- Toothed wheel that drives and carries a rubber track on a small crawler.
- Datum: the wheel's middle, on its axis.
- Track: 146 mm wide, 10 mm tooth pitch. Teeth 2.5 mm high, 5.3 wide at the root and 3.5 at the tip. One turn must move it 340 mm; its cords lie 0.9 mm outside the wheel's surface.
- Axle: hexagon, 22 mm across flats, from −61.5 to +61.5, bonded in.
- Bearing housings, 60 mm across, reach in from both sides to 63.5 mm from the middle.
- Guide rings, 3 mm thick, go on both ends, each with six M4 screws on a 42 mm radius. Side plates stand at ±77.5 mm.
- Torque 70 N·m peak; radial load 2,200 N.
- The crawler is lifted by hand: 1.5 kg at most.
- Grit and water; 4,000 a year.

Grooves, spokes and hexagon all run straight through, so one extruded section gives nearly the whole wheel, and 4,000 a year use about 600 m of it. In 6063-T6 it weighs about 1.2 kg; steel would be near 3.4.

34 grooves at 10 mm pitch make the 340 mm turn, with the surface at 53.2 mm radius. They are 2.7 mm deep, so the teeth do not bottom, and leave a 4 mm rim. Half a turn engages 17 teeth, and the peak pull of 1,294 N puts only about 0.2 MPa on their flanks.

Six 4 mm spokes join rim and hub. Each thickens near the rim to hold an M4 thread, 12 mm deep, at both ends. The length of 147 mm gives the track 1 mm of side room. Milled recesses, 64 mm across and 12 deep, clear the housings by 2 mm. The hexagon is broached to 22.05 mm, which leaves a film for the bond. The surface stays bare, so its wear by grit is to be tested.

The model, in CadQuery:

```python
"""Drum."""

import math
import cadquery as cq

DRUM_TEETH = 34
DRUM_R = 53.2
DRUM_L, DRUM_RIM_R, DRUM_HUB_R, SPOKES, SPOKE_T = 147, 46.5, 17, 6, 4
DRUM_GROOVE, DRUM_GROOVE_H = (6.6, 4.6), 2.7
RECESS_D, RECESS_H = 64, 12
FLANGE_SCREW_R = 42
SCREW_RIB_D = 10
AXLE_HEX = 22
DRUM_HEX = AXLE_HEX + 0.05  # broached, and bonded to the axle with retaining compound
TAP_DRILL = {3: 2.5, 4: 3.3, 5: 4.2, 6: 5, 8: 6.8}
FLANGE_THREAD = 12


def turned(outline):
    """A solid of revolution about Z from (radius, height) corners."""
    return cq.Workplane("XZ").polyline(outline).close().revolve(360, (0, 0), (0, 1))


def tapped(size, depth):
    """A blind tapped hole down from z = 0, drilled 4 deeper than its thread."""
    core = TAP_DRILL[size] / 2
    return turned([(0, 0), (size / 2, 0), (size / 2, -depth), (core, -depth), (core, -depth - 4), (0, -depth - 4 - 0.6 * core)])


def tooth_form(widths, height):
    """A drum groove, pointing to -X and running on a little past its root."""
    root, tip = widths[0] / 2, widths[1] / 2
    outer = root + (root - tip) * 0.5 / height
    return (
        cq.Workplane("XY")
        .polyline([(-height, -tip), (0.5, -outer), (0.5, outer), (-height, tip)])
        .close()
        .extrude(DRUM_L / 2, both=True)
    )


def drum_voids():
    """The spaces between the spokes, with all their corners rounded."""
    spokes = (
        cq.Workplane("XY")
        .polarArray((DRUM_RIM_R + DRUM_HUB_R) / 2, 0, 360, SPOKES)
        .rect(DRUM_RIM_R, SPOKE_T)
        .extrude(DRUM_L / 2, both=True)
    )
    ribs = (
        cq.Workplane("XY")
        .polarArray(FLANGE_SCREW_R + SCREW_RIB_D / 2, 0, 360, SPOKES)
        .slot2D(2 * SCREW_RIB_D, SCREW_RIB_D)
        .extrude(DRUM_L / 2, both=True)
    )
    # the ribs' round ends run smoothly into their sides, so there is no corner there
    smooth_r = math.hypot(FLANGE_SCREW_R, SCREW_RIB_D / 2)
    return (
        cq.Workplane("XY")
        .circle(DRUM_RIM_R)
        .circle(DRUM_HUB_R)
        .extrude(DRUM_L / 2, both=True)
        .cut(spokes)
        .cut(ribs)
        .edges("|Z")
        .filter(lambda e: abs(math.hypot(e.Center().x, e.Center().y) - smooth_r) > 0.1)
        .fillet(1.5)
    )


groove = tooth_form(DRUM_GROOVE, DRUM_GROOVE_H).val()
hole = tapped(4, FLANGE_THREAD).val()

# recess and flange screw holes of the upper end
end = (
    cq.Workplane("XY", origin=(0, 0, DRUM_L / 2))
    .circle(RECESS_D / 2)
    .extrude(-RECESS_H)
    .polarArray(FLANGE_SCREW_R, 0, 360, SPOKES)
    .eachpoint(lambda loc: hole.moved(loc), useLocalCoordinates=True, combine=True)
)

drum = (
    cq.Workplane("XY")
    .circle(DRUM_R)
    .polygon(6, DRUM_HEX / math.cos(math.pi / 6))
    .extrude(DRUM_L / 2, both=True)
    .polarArray(DRUM_R, 90, 360, DRUM_TEETH)
    .eachpoint(lambda loc: groove.moved(loc), useLocalCoordinates=True, combine="cut")
    .cut(drum_voids())
    .cut(end)
    .cut(end.mirror("XY"))
)

result = drum
```
